The hand grips this lever to latch and unlatch an oven door by a quarter turn, with up to 60 N applied 95 mm from the axis, close to a window that can reach 100 °C. It is fixed to two steel inserts: a spindle head 16 mm in diameter, which stands 60 mm out from a shoulder that turns on a 22 mm brass collar 0.5 mm proud of the door, and an 8 mm core that crosses the head 52 mm out from the shoulder and runs down to 102 mm below the axis. Gloved fingers need at least 35 mm behind the grip, nothing but the shoulder may rub on the collar, and 1,500 are made a year.

Heat and a bare hand decide the material: bakelite stays hard well above 100 °C and conducts poorly. It is brittle, so the steel core takes the bending. At the spindle head that is 60 x 87 / 50.3 mm³ = 104 MPa in the core alone. The bakelite is compression moulded round both inserts, which also locks them in.

The grip hangs 113 mm below the axis and so covers the core's end by 11 mm. It is 24 mm wide and about 22 mm thick at the tip, with edges rounded to 8.5 mm. Its back stands about 42 mm off the door at the tip and 37 mm nearer the hub, which leaves room for gloved fingers.

The mould parts in the plane of both inserts, and from there the grip has 1° of draft to each side for release. The hub narrows from 28 to about 25 mm, but being round it would release without that. The hub's underside rises 1.5 mm toward its rim, so only the steel shoulder touches the collar.

CAD program (CadQuery, mm):

```python
"""Lever. It hangs toward -y; z points out from the door, and z = 0 is the spindle's shoulder."""

import cadquery as cq

HUB_D, LEVER_OUT, LEVER_DROP, LEVER_W = 28, 66, 113, 24
SPINDLE_HEAD, SPINDLE_HEAD_L = 16, 60
CORE_D, CORE_L, CORE_AT = 8, 110, 52


def make_spindle():
    # the head runs out through the underside of the hub
    head = (
        cq.Workplane("XY", origin=(0, 0, -1))
        .circle(SPINDLE_HEAD / 2)
        .extrude(SPINDLE_HEAD_L + 1)
        .faces(">Z")
        .edges()
        .chamfer(1)
    )
    hole = (
        cq.Workplane("XZ", origin=(0, 0, CORE_AT))
        .circle(CORE_D / 2)
        .extrude(SPINDLE_HEAD, both=True)
    )
    return head.cut(hole)


def make_lever_core():
    return (
        cq.Workplane("XZ", origin=(0, SPINDLE_HEAD / 2, CORE_AT))
        .circle(CORE_D / 2)
        .extrude(CORE_L)
    )


top, tip = HUB_D / 2 - 1, -LEVER_DROP

side = (
    cq.Sketch()
    .segment((tip, LEVER_OUT - 24), (-30, LEVER_OUT - 29))
    .segment((-HUB_D / 2 + 2, LEVER_OUT - 38))
    .segment((top, LEVER_OUT - 38))
    .segment((top, LEVER_OUT - 1))
    .arc((top, LEVER_OUT - 1), (tip / 3, LEVER_OUT + 1), (tip, LEVER_OUT - 2))
    .close()
    .assemble()
    .vertices()
    .fillet(9)
    .reset()
)
lever = (
    cq.Workplane("YZ")
    .placeSketch(side)
    .extrude(LEVER_W / 2, taper=1)
    .faces(">X")
    .edges()
    .fillet(8.5)
    .mirror("YZ", union=True)
)

hub = (
    cq.Sketch()
    .polygon([(0, 0), (HUB_D / 2, 1.5), (top - 0.3, CORE_AT), (0, CORE_AT), (0, 0)])
    .vertices(">X")
    .fillet(1.5)
    .reset()
)
lever = lever.union(
    cq.Workplane("XZ").placeSketch(hub).revolve(360, (0, 0, 0), (0, 1, 0))
)

result = lever.cut(make_spindle().add(make_lever_core()))
```
